This part closes the inner side of a mower's hub motor and turns with its drum round a fixed axle, in wet grass and under a hose; with two per mower, 8,000 are needed a year. Taking the drum's mouth as zero and inward as positive, the drum offers a 135 mm bore and six M4 threads at a radius of 74.5 mm, a 17 × 35 × 10 mm bearing sits from −1 to 9 mm, and on its negative side the axle is 20 mm thick for a 20 × 30 × 7 mm lip seal. A 41 × 50 × 2.5 mm encoder ring must run true with its inner face at 9 mm, the rotor clears the stator by only 0.5 mm, and a kerb puts 160 N on the bearing.

With 0.5 mm of air gap, concentricity decides the process. The shield is die-cast in A380, and its spigot, bearing seat and encoder pilot are then turned in one chucking, so they share an axis. The seal's seat follows from the other side.

The spigot enters the drum by 6 mm with 0.03 mm of play a side. A groove in it squeezes a 2 mm O-ring to 1.5 mm. The bearing seat is 0.015 mm a side over size, for retaining compound.

The plate is 3 mm thick. Six low ribs run from hub to rim, each toward a screw ear, and stiffen it against the 160 N without a thicker casting. The hub reaches outward past the plate to make room for the lip seal ahead of the bearing, so water meets the seal first. The ears have plain 4.5 mm holes, since the threads are in the drum.

The part in FreeCAD (millimetres):

```python
"""End shield. The drum's mouth lies at z = 5, and z runs into the drum."""

import math
import FreeCAD as App
import Part
from FreeCAD import Vector

M4_CLEAR = 4.5
DRUM_R = 71
DRUM_FROM = 5
ROTOR_R = 67.5
SHIELD_SCREWS, SHIELD_SCREW_R, SHIELD_PHASE = 6, 74.5, 35
INNER_BEARING_Z = 4
ENCODER_RING = (41, 50, 2.5)


def ring(count, r, phase=0):
    turns = [math.radians(phase + 360 * k / count) for k in range(count)]
    return [(r * math.cos(t), r * math.sin(t)) for t in turns]


def lean(height, degrees=1):
    return abs(height) * math.tan(math.radians(degrees))


def peg(at, root, tip, d, draft=1):
    """A round boss, d across at its tip."""
    return Part.makeCone(d / 2, d / 2 + lean(root - tip, draft), root - tip, Vector(at[0], at[1], tip))


def rib(a, b, root, tip, t=2, draft=0.6):
    """A rib along x from a to b, t thick at its tip."""
    wires = []
    for z, grow in ((root, lean(root - tip, draft)), (tip, 0)):
        low, high, half = a - grow, b + grow, t / 2 + grow
        wires.append(Part.makePolygon([
            Vector(low, -half, z),
            Vector(high, -half, z),
            Vector(high, half, z),
            Vector(low, half, z),
            Vector(low, -half, z),
        ]))
    return Part.makeLoft(wires, True, True)


def section(points):
    """A half section through corners (r, z) or (r, z, radius), ready to revolve about z."""
    spots = [Vector(p[0], 0, p[1]) for p in points]
    corners = []
    for k, spot in enumerate(spots):
        if len(points[k]) == 2:
            corners.append((spot,))
            continue
        r = points[k][2]
        u = (spot - spots[k - 1]).normalize()
        v = (spots[(k + 1) % len(spots)] - spot).normalize()
        turn = u.getAngle(v)
        run = r * math.tan(turn / 2)
        middle = spot + (v - u).normalize() * (r * (1 / math.cos(turn / 2) - 1))
        corners.append((spot - u * run, middle, spot + v * run))
    edges = []
    for corner, following in zip(corners, corners[1:] + corners[:1]):
        if len(corner) == 3:
            edges.append(Part.Arc(*corner).toShape())
        edges.append(Part.LineSegment(corner[-1], following[0]).toShape())
    return Part.Face(Part.Wire(edges))


SHIELD_BOLTS = ring(SHIELD_SCREWS, SHIELD_SCREW_R, SHIELD_PHASE)
GLUE = 0.015  # a side, for retaining compound


def spin(shape, count, phase=0):
    return [shape.rotated(Vector(0, 0, 0), Vector(0, 0, 1), phase + 360 * k / count) for k in range(count)]


INNER_BEARING = (17, 35, 10)
CIRCLIP_Z = INNER_BEARING_Z + INNER_BEARING[2]
SEAL_SIZE, SEAL_Z, SPIGOT_TOP, RING_GROOVE = (20, 30, 7), -5, 11, (6.8, 9.45, 66)


def shield_seats():
    """The turned spigot, bearing seat and seal seat, each from its mouth."""
    r, seat, seal = ROTOR_R - 0.03, INNER_BEARING[1] / 2 + GLUE, SEAL_SIZE[1] / 2
    low, high, root = RING_GROOVE
    spigot = [(r - 0.4, SPIGOT_TOP), (r, SPIGOT_TOP - 0.6), (r, high), (root, high), (root, low), (r, low), (r, DRUM_FROM)]
    bearing = [(seat + 0.4, CIRCLIP_Z), (seat, CIRCLIP_Z - 0.4), (seat, INNER_BEARING_Z), (14, INNER_BEARING_Z), (14, SEAL_Z + SEAL_SIZE[2])]
    return spigot, bearing, [(seal + 0.4, SEAL_Z - 1), (seal, SEAL_Z - 0.4), (seal, SEAL_Z + SEAL_SIZE[2])]


def encoder_pilot():
    """Turned with the bearing's seat; it centres the encoder ring."""
    r, low = ENCODER_RING[0] / 2 - GLUE, CIRCLIP_Z - ENCODER_RING[2]
    return [(r - 0.3, CIRCLIP_Z), (r, CIRCLIP_Z - 0.3), (r, low)]


def shield_body():
    (spigot, bearing, seal), pilot = shield_seats(), encoder_pilot()
    hub = [(21.8, pilot[2][1])] + pilot[::-1]
    outside = [(19, SEAL_Z - 1), (19.5, 1, 1), (DRUM_R + 0.55, 1), (DRUM_R + 0.7, DRUM_FROM)]
    profile = section(outside + spigot[::-1] + [(63, SPIGOT_TOP), (62.6, 4, 1), (22.1, 4, 1)] + hub + bearing + seal[::-1])
    body = profile.revolve(Vector(0, 0, 0), Vector(0, 0, 1), 360)
    bosses = [peg(at, DRUM_FROM, 1, 9.2, 2) for at in SHIELD_BOLTS]
    body = body.multiFuse(bosses).removeSplitter()
    ribs = spin(rib(21, 63, 4, 6, 2, 3), SHIELD_SCREWS, SHIELD_PHASE)
    return body.multiFuse(ribs).removeSplitter()


piece = shield_body()
for x, y in SHIELD_BOLTS:
    piece = piece.cut(Part.makeCylinder(M4_CLEAR / 2, DRUM_FROM + 1, Vector(x, y, 0)))

result = piece
Part.show(result)
```
